- The electrics box of a mower has air slots in its side walls, and the machine gets hosed down. This piece keeps spray off the electrics without choking the air. Datum: the wall's inner face and the lowest slot end.
- Slots: twelve upright ones, each 5 mm wide, in two rows. The field is 75 mm wide and 156 mm high, about 4,250 mm² open.
- Plain wall: 50 mm below the slots, 38 mm above.
- Cables pass 19 mm inside the wall.
- The box's front wall is 17 mm ahead of the first slot. It carries a mounting bolt 16 mm from the side wall, level with the slots' lower end. A spanner must get to it, so the baffle has to come out, worked from outside the box.
- 800 a year.

Spray comes straight through the slots, so a plate behind them stops it, and the air leaves round the plate's two upright edges. The piece is a hat section of 1.52 mm DC01, laser cut and bent.

The plate stands 13 mm off the wall. The two open edges then give 2 × 13 × 160 = 4,160 mm², about as much as the slots themselves. With its own thickness it reaches 14.5 mm inward and clears the cables. It is 92.5 mm wide and overlaps the field by 4.5 mm ahead and 13 mm behind. The folds above and below close the pocket. With an overlap of 4.5 mm, spray that slants more than 19° (4.5 mm in 13 mm) gets past the plate's edge from the end slot. Ahead, the box's front wall stops most of it; behind, no wall is near. So the rear edge reaches 13 mm past the slots, which stops spray up to 45°. One piece still serves both side walls, since it fits either way up: on the second wall it goes in upside down, so that the long edge is at the rear there too.

Two feet lie flat on the plain wall, each with an 8.7 mm hole for a pressed-in M6 nut. The screws go in from outside, so nobody has to hold a nut in the box when the baffle comes out to free the bolt.

CAD program (build123d, mm):

```python
"""Vent baffle."""

import math
from functools import cache
from build123d import *

COVER = 1.52
COVER_R = 1.6
CLINCH_HOLE = 8.7
BAFFLE_Z = (272, 458)


def across(x):
    """A sketch plane in (y, z); it extrudes toward +x."""
    return Plane.YZ.offset(x)


def profile(*corners):
    """A face through corners (u, v), or (u, v, radius) where the corner is rounded."""
    points, ends = [Vector(c[0], c[1]) for c in corners], []
    for k, p in enumerate(points):
        r = corners[k][2] if len(corners[k]) > 2 else 0
        back, on = (points[k - 1] - p).normalized(), (points[(k + 1) % len(points)] - p).normalized()
        half = math.radians(back.get_angle(on)) / 2
        ends.append((p + back * (r / math.tan(half)), p + (back + on).normalized() * (r / math.sin(half) - r), p + on * (r / math.tan(half))) if r else (p, None, p))
    edges = []
    for k, (a, middle, b) in enumerate(ends):
        if (a - ends[k - 1][2]).length > 1e-6:
            edges.append(Edge.make_line(ends[k - 1][2], a))
        if middle is not None:
            edges.append(Edge.make_three_point_arc(a, middle, b))
    return Face(Wire(edges))


def beside(points, t):
    """The line that runs t to the left of these points."""
    ways = [(Vector(*b) - Vector(*a)).normalized() for a, b in zip(points, points[1:])]
    left = [Vector(-w.Y, w.X) for w in (ways[0], *ways, ways[-1])]
    return [tuple(Vector(*p) + (a + b) * (t / (1 + a.dot(b))))[:2] for p, a, b in zip(points, left, left[1:])]


def folded(points, t, r):
    """The section of a sheet that lies to the left of these points and is bent at each of them."""
    turns = [(b[0] - a[0]) * (c[1] - b[1]) > (b[1] - a[1]) * (c[0] - b[0]) for a, b, c in zip(points, points[1:], points[2:])]
    face = [(*p, radius) for p, radius in zip(points, (0, *(r + t * left for left in turns), 0))]
    back = [(*p, radius) for p, radius in zip(beside(points, t), (0, *(r + t * (not left) for left in turns), 0))]
    return profile(*face, *back[::-1])


def rod(d, a, b):
    way = Vector(b) - Vector(a)
    return Solid.make_cylinder(d / 2, way.length, Plane(origin=a, z_dir=way))


@cache
def make_vent_baffle():
    """Keeps spray from the vents off the electrics.

    The wall's inner face is y = 0, with the inside of the box toward -y; the lowest slot end is at z = 289, and the middle of the slots at x = 0, with the rear toward +x.
    """
    low, high = BAFFLE_Z
    front, rear = -42, 50.5  # the rear edge stands 13 past the slots, and stops spray that slants up to 45 degrees
    with BuildPart() as baffle:
        with BuildSketch(across(front)):
            add(folded([(0, low - 11), (0, low + 13), (-13, low + 13), (-13, high - 13), (0, high - 13), (0, high + 11)], COVER, COVER_R))
        extrude(amount=rear - front)
        for z in BAFFLE_Z:
            add(rod(CLINCH_HOLE, (0, -COVER, z), (0, 0, z)), mode=Mode.SUBTRACT)
    return baffle.part


result = make_vent_baffle()
```
